One gear lifts both arms of a small loader. It sits on their common pivot in a narrow bay at the rear.

- Pinion: steel, 12 teeth, module 1, 20°, standard height. Its axis is 30 mm from the pivot, forward and 48° below level. Its teeth span 7 mm along the axis, from 0.6 mm before the gear's right-hand face to 6.4 mm past it.
- Reduction: 4 to 1. The arms swing up by 65° from their lowest position.
- Right arm: a square shank of 8 mm passes through, and an 18 mm shoulder bears on the right-hand face.
- Left arm: a 15 mm tube bears on the other end, 10.4 mm further on. A screw clamps the three together.
- Bay: its rear wall is 13.2 mm behind the pivot.
- Torque at the pivot: 0.19 N m in use, 0.54 at most.
- 50 a year, run dry.

A 4:1 ratio on 12 teeth asks for 48, with a pitch radius of 24 mm. A full gear of that size would pass through the wall 13.2 mm behind the pivot. The arms swing only 65°, so I keep a sector of 12 teeth; at both ends of the stroke there is still a tooth on either side of the mesh.

It is printed flat and solid in PLA. The teeth are 6 mm wide and lie wholly within the pinion's. At 0.54 N m they carry 23 N, or about 10 MPa at the root.

The teeth stand only 0.7 mm above the pitch circle. At the standard 1 mm their tips would reach a radius of 25 mm, past the 24.8 mm at which they begin to dig into the roots of a 12-tooth pinion. The program shares a backlash of 0.24 mm between both gears, so these teeth are 0.12 mm thinner than standard. A stock pinion's teeth have their full thickness, or nearly so, which leaves about 0.12 mm to allow for printing; teeth that print fatter than that will bind. Callipers over six teeth should read 16.8 mm; at 16.9 the play is gone, so I file the flanks of any gear that comes near it.

The hub is 18 mm in diameter and 10.4 mm long, so the arms clamp on it and not on the teeth. Its square hole has 0.2 mm of clearance.

The model, in FreeCAD:

```python
"""Arm gear. A sector of a 48-tooth gear on a hub with a square hole. The origin is on the pivot, in the right-hand face; x runs forward, y down and z to the left."""

import math
import FreeCAD as App
import Part
from FreeCAD import Vector

SIDES = (-1, 1)  # right, left
PUSH = 0.2  # push fit, across
LEAD_IN = 0.4
PIVOT = (-20, 60)
JOURNAL_D = 18
SQUARE = 8
MODULE, GEAR_TEETH, PINION_TEETH, BACKLASH = 1, 48, 12, 0.24
GEAR_ADDENDUM = 0.7  # short enough to clear the roots of a stock pinion
SECTOR = range(-10, 2)  # the teeth that the arm gear keeps, counted from the mesh
GEAR_W = 6
GEAR_HUB = 10.4
GEAR_CENTRES = MODULE * (GEAR_TEETH + PINION_TEETH) / 2
MESH = -math.degrees(math.acos(-PIVOT[0] / GEAR_CENTRES))  # the pinion's axis lies 20 mm ahead of the pivot


def polar(radius, angle):
    return Vector(radius * math.cos(math.radians(angle)), radius * math.sin(math.radians(angle)), 0)


def gear_shape(teeth, addendum, angles, closed_by=None):
    """Involute teeth of 20 degrees at the given angles: a whole gear, or a sector that ends at the points closed_by."""
    pressure, pitch = math.radians(20), MODULE * teeth / 2
    base, tip, root = pitch * math.cos(pressure), pitch + MODULE * addendum, pitch - MODULE * 1.25
    involute = lambda a: math.tan(a) - a
    thick = MODULE * math.pi / 2 - BACKLASH / 2
    half = lambda r: math.degrees(thick / 2 / pitch + involute(pressure) - involute(math.acos(min(base / r, 1))))
    start = max(base, root)
    radii = [start + (tip - start) * k / 4 for k in range(5)]
    edges = []
    for angle, following in zip(angles, [*angles[1:], None if closed_by else angles[0]]):
        sides = []
        for way in SIDES:
            side = []
            if root < base:
                side.append(Part.makeLine(polar(root, angle + way * half(base)), polar(base, angle + way * half(base))))
            flank = Part.BSplineCurve()
            flank.interpolate([polar(r, angle + way * half(r)) for r in radii])
            side.append(flank.toShape())
            sides.append(side)
        # up one flank, across the tip and down the other
        edges += sides[0]
        edges.append(Part.makeLine(polar(tip, angle - half(tip)), polar(tip, angle + half(tip))))
        edges += sides[1][::-1]
        if following is not None:
            edges.append(Part.makeLine(polar(root, angle + half(root)), polar(root, following - half(root))))
    if closed_by:
        edges += Part.makePolygon([polar(root, angles[-1] + half(root)), *closed_by, polar(root, angles[0] - half(root))]).Edges
    return Part.Face(Part.Wire(edges))


angles = [-MESH - (k + 0.5) * 360 / GEAR_TEETH for k in SECTOR][::-1]
sector = gear_shape(GEAR_TEETH, GEAR_ADDENDUM, angles, [polar(JOURNAL_D / 2 - 1, angles[-1] + 60), polar(JOURNAL_D / 2 - 1, angles[0] - 60)])
part = sector.extrude(Vector(0, 0, GEAR_W))
part = part.fuse(Part.makeCylinder(JOURNAL_D / 2, GEAR_HUB)).removeSplitter()

hole = SQUARE + PUSH
part = part.cut(Part.makeBox(hole, hole, GEAR_HUB, Vector(-hole / 2, -hole / 2, 0)))
rim = [e for e in part.Edges if e.CenterOfMass.z < 0.01 and abs(e.Length - hole) < 0.01]
part = part.makeChamfer(LEAD_IN, rim)

result = part
Part.show(result)
```
